The sheet cover of an outdoor electronics box has screws only along its two sides. Between them its top and bottom edges bow outwards under the gasket. Each of these edges needs a stiffening piece on the inside.

- The cover is flat 2 mm aluminium there, and its rim is turned back all round, 20 mm deep overall. The screws at the two ends of an edge are 622 mm apart.
- The gasket pushes with 0.35 N/mm along the edge, which may bow by 0.8 mm at most.
- The piece goes into a box opening 586 mm wide, whose wall lies 254 mm from the box's middle.
- Behind the cover's inner face 37 mm are free, up to a terminal housing.
- No hole or mark may show on the painted outside.
- 8,000 a year.

A mark-free outside rules out screws and spot welds, so the piece is glued and needs a flat foot. I fold an angle from 1.5 mm 5052 sheet: a 20 mm foot for the adhesive and a 35 mm leg that uses the depth, 2 mm short of the terminal housing. It is blanked, folded once and left bare for the glue.

With the 20 mm strip of cover under its foot, the section has I ≈ 14,800 mm⁴. As a beam over 622 mm it sags 5 × 0.35 × 622⁴ / (384 × 70,000 × 14,800) = 0.66 mm, within the 0.8 allowed.

At 560 mm long it leaves 13 mm to the box wall at each end. It also stops 31 mm short of each screw, and there the cover's rim carries the bending. With a 20 mm strip of the face the rim has I ≈ 2,900 mm⁴, so both stretches together add only 0.35 / 2 × (622 × 31³ / 3 − 31⁴ / 4) / (70,000 × 2,900) = 0.005 mm to the sag. The leg's ends are cut off at 45° over 17.5 mm, where there is little bending left to carry.

CAD program (CadQuery, mm):

```python
"""Cover stiffener."""

import cadquery as cq

THIN = 1.5
STIFFENER = (560, 20, 35)

length, foot, leg = STIFFENER
bend = 2 * THIN  # outside radius of the bend

stiffener = (
    cq.Workplane("YZ")
    .moveTo(foot, 0)
    .lineTo(foot, THIN)
    .lineTo(bend, THIN)
    .tangentArcPoint((THIN, bend), relative=False)
    .lineTo(THIN, leg)
    .lineTo(0, leg)
    .lineTo(0, bend)
    .tangentArcPoint((bend, 0), relative=False)
    .close()
    .extrude(length / 2, both=True)
    .faces(">Z")
    .edges("|Y")
    .chamfer(leg / 2)
)

result = stiffener
```
